A satellite receiver with a compass sits on the sloping rear back of a foam-bodied drone and needs protection from sun, dust and fingers. Take the middle of its top face as the datum, z square to that face.

The receiver is 22 x 22 mm and lies sunk in the foam, its top at z 0, level with a flat elliptical seat whose half axes are 31.5 mm along the aircraft and 19.5 mm across. The cover stands on this seat. It must let satellite signals through and leave the compass undisturbed. The air passes at up to 150 km/h, with a suction of about 2 N. Air temperature reaches 40 °C, in full sun. Build rate: 6,000 aircraft a year, one cover each.

Metal would block the signal, and carbon-filled plastic would weaken it. ASA passes it, stands sunlight without paint and is coloured in the moulding.

The base is an ellipse with half axes of 31 and 19 mm, which leaves 0.5 mm round it in the seat. From there the cover rises to only 7.6 mm and ends in a small flat top, so it adds little drag. Its sides lean inwards all the way up, so it leaves a plain two-part mould without slides.

The wall is about 1.6 mm, which leaves 6 mm of free height over the receiver's middle and about 4 mm over its corners. With 2 N of suction the rim can simply be glued to the foam. Screws would need bosses here and inserts in the foam, and steel ones would disturb the compass.

The part in CadQuery (millimetres):

```python
"""Receiver cover."""

import cadquery as cq

GPS_COVER = [(0, 31, 19), (3, 29, 17.5), (5.8, 23, 13.5), (7.6, 11, 6.5)]  # height, half length, half width


def gps_dome(wall=0.0):
    rows = [(z - wall * (z / GPS_COVER[-1][0]) ** 0.7, a - wall * 1.1, b - wall * 1.1) for z, a, b in GPS_COVER]
    return cq.Solid.makeLoft(
        [
            cq.Wire.makeEllipse(a, b, cq.Vector(0, 0, z), cq.Vector(0, 0, 1), cq.Vector(1, 0, 0))
            for z, a, b in rows
        ]
    )


cover = cq.Workplane(obj=gps_dome()).cut(cq.Workplane(obj=gps_dome(1.6)))

result = cover
```
